- Gives the machine builder a flat place for his own markings on the side of a robot's forearm; he can take it off, mark it and put it back.
- Forearm: a flat, painted flank with four M4 threads on an 86 x 32 mm rectangle. The threads go right through the 6 mm wall, but the room behind it is not a sealed one, so there is nothing to seal.
- Button-head screws, 7.6 mm across.
- The forearm swings close to parts and people, so the plate should stand out as little as possible.
- Metal dust and wiping with cleaners; no load.
- 3,000 a year.

A marked plate can't rely on paint, since engraving would cut through it. Stainless 304 stays clean when it is bare, scratched or engraved, so it needs no finish at all.

I make it 100 by 46 mm, which leaves 7 mm from each hole's centre to the edges. The 7.6 mm screw heads then lie fully on the plate, with 3 mm to spare. Corners of 4 mm radius have no points to catch on.

At 1.52 mm the sheet hardly stands out from the flank, yet it stays flat when it is taken off and handled. Four 4.5 mm holes give the M4 screws some play. Laser cutting makes the outline and holes in one step, and there is nothing to bend. It leaves sharp edges and burrs, so the plates must then be tumbled before anyone handles them.

The model, in FreeCAD:

```python
"""Side plate."""

import FreeCAD as App
import Part
from FreeCAD import Vector

CLEAR = {3: 3.4, 4: 4.5, 5: 5.5, 6: 6.6, 8: 9, 10: 11, 12: 13.5, 16: 18}
SIDE_PLATE = dict(size=(100, 46), screws=(86, 32), t=1.52)


def grid(w, h, at=(0, 0)):
    return [(at[0] + i * w / 2, at[1] + j * h / 2) for i, j in ((-1, -1), (1, -1), (1, 1), (-1, 1))]


def make_side_plate():
    w, h = SIDE_PLATE["size"]
    t = SIDE_PLATE["t"]
    plate = Part.makeBox(w, h, t, Vector(-w / 2, -h / 2, 0))
    corners = [e for e in plate.Edges if abs(e.Length - t) < 1e-6]
    plate = plate.makeFillet(4, corners)
    holes = [Part.makeCylinder(CLEAR[4] / 2, t + 2, Vector(x, y, -1)) for x, y in grid(*SIDE_PLATE["screws"])]
    return plate.cut(holes)


result = make_side_plate()
Part.show(result)
```
